Ten times a year a flapping drone needs the shaft that turns its two cranks. Distances are from its mid-plane. Two bearings, 7 mm bore and 5 mm wide, have their inner faces at ±8.9 mm. An 8 mm wide gear with a 7.5 mm square bore sits centred on the plane and is put on from the left, with a loose sleeve between it and the left bearing. A crank, 6 mm thick with a 5.5 mm square bore that is chamfered 0.3 mm at its inner end, starts at 14.5 mm on each side and is held by an M3 end screw and washer. The gear brings 3.9 N m at its peak. Each crank is pulled sideways with 275 N at 26 mm, reversing up to 5.5 times a second. Both cranks must point the same way.

One weak place is the root of a crank's square, 11.5 mm inside the pull: 275 x 11.5 = 3.2 N m. With the M3 thread inside, the section there sees about 125 MPa. I give the root a 0.3 mm radius and use quenched and tempered 42CrMo4, which leaves room for the notch. A cross pin would put a hole through this same section, so there is none.

The other is the inner end of each 7 mm journal. From the middle of one bearing to the other the moment is 275 x 14.6 = 4.0 N m, and the journal with its 2.5 mm bore sees about 120 MPa. It meets the collar at 8.85 mm right and the gear's square at 3.8 mm left. If these corners were sharp, a fatigue crack would start there first, so I give both a radius of 0.1 mm. The turner may go up to 0.15 mm; more would foul the bearing's inner ring. At 0.1 mm the notch raises the stress about 2.5 times, to 300 MPa, and this steel bears some 450 MPa in reversal.

The shaft is turned, drilled through at 2.5 mm and tapped M3 at both ends. Its three squares are milled in line, which sets the cranks' phase. Each is 0.02 mm over its bore, for a press fit.

The gear slides over the 7 mm journal and stops against a 9.5 mm belly at 4 mm right of the mid-plane. The shaft ends 0.05 mm inside each crank's outer face, so the washer clamps the crank and not the shaft.

The model, in build123d:

```python
"""Crankshaft, along Z, which points left from the mid-plane. Quenched and tempered bar with no cross hole. All three squares are in line, which sets the cranks' phase."""

from build123d import *

GAP = 20                                        # between the plates that hold the bearings
INNER = GAP / 2
M3_CORE = 2.5
MAIN_FACE = 8
SQUARE_TIGHT = 0.02
CRANK_BEARING = dict(bore=7, ring=8.8, outside=14, wide=5, flange=16, lip=1.1)        # F687ZZ, 510 N static
JOURNAL_TIGHT = 0.002
END_FLOAT = 0.05
CRANK_JOURNAL = CRANK_BEARING["bore"] + JOURNAL_TIGHT
CRANK_SHOULDER = INNER - CRANK_BEARING["lip"] - END_FLOAT
SHAFT_COLLAR = 8.5
SHAFT_BELLY = 9.5
GEAR_SQUARE = 7.5
SQUARE, SQUARE_ROOT = 5.5, 0.3                  # the cranks' squares and the radius at their roots
JOURNAL_ROOT = 0.1                              # radius at the journals' inner ends; above 0.15 it would foul the bearing's inner ring
CRANK_X = 14.5
CRANK_THICK = 6
SHAFT_END, END_THREAD = CRANK_X + CRANK_THICK - END_FLOAT, 6.5


def rounded(corners, plane=Plane.XY):
    """A flat outline through (u, v, corner radius)."""
    with BuildSketch(plane) as outline:
        with BuildLine():
            FilletPolyline(*[c[:2] for c in corners], radius=[c[2] for c in corners], close=True)
        make_face()
    return outline.sketch


def turned(profile):
    """A round piece from (diameter, z) corners."""
    with BuildPart() as piece:
        with BuildSketch(Plane.XZ):
            Polygon(*[(d / 2, z) for d, z in profile], align=None)
        revolve(axis=Axis.Z)
    return piece.part


HANGING = (Align.CENTER, Align.CENTER, Align.MAX)
FLIP = Rot(180, 0, 0)


def crankshaft_profile():
    journal, belly_from, belly_to = CRANK_JOURNAL, -MAIN_FACE / 2 - 1.5, MAIN_FACE / 2 - 0.2
    return [(journal - 1.2, -SHAFT_END), (journal, 0.6 - SHAFT_END), (journal, -CRANK_SHOULDER), (SHAFT_COLLAR, -CRANK_SHOULDER), (SHAFT_COLLAR, belly_from - 0.5),
            (SHAFT_BELLY, belly_from), (SHAFT_BELLY, belly_to - 0.8), (SHAFT_BELLY - 1.6, belly_to), (journal, belly_to), (journal, SHAFT_END - 0.6), (journal - 1.2, SHAFT_END)]


def square_flats(square, start, root=0.0):
    """What is milled off a shaft to leave a square, from start up to its end."""
    near, far, top = (square + SQUARE_TIGHT) / 2, SHAFT_BELLY, SHAFT_END + 1
    with BuildPart() as flats:
        for turn in range(0, 360, 90):
            extrude(rounded([(near, start, root), (far, start, 1), (far, top, 1), (near, top, 0.5)], Plane.XZ.rotated((0, 0, turn))), far, both=True)
    return flats.part


with BuildPart() as shaft:
    add(turned([(0, -SHAFT_END), *crankshaft_profile(), (0, SHAFT_END)]))
    journal_roots = [edge for edge in shaft.edges().filter_by(GeomType.CIRCLE)
                     if abs(edge.radius - CRANK_JOURNAL / 2) < 0.01 and abs(edge.center().Z) < CRANK_X]
    fillet(journal_roots, JOURNAL_ROOT)         # at the right collar and at the gear's square
    add(square_flats(GEAR_SQUARE, -MAIN_FACE / 2), mode=Mode.SUBTRACT)
    with Locations(Pos(), FLIP):
        add(square_flats(SQUARE, CRANK_X, SQUARE_ROOT), mode=Mode.SUBTRACT)
        with Locations((0, 0, SHAFT_END)):
            Cylinder(3 / 2, END_THREAD, align=HANGING, mode=Mode.SUBTRACT)   # M3
    Hole(M3_CORE / 2)

result = shaft.part
```
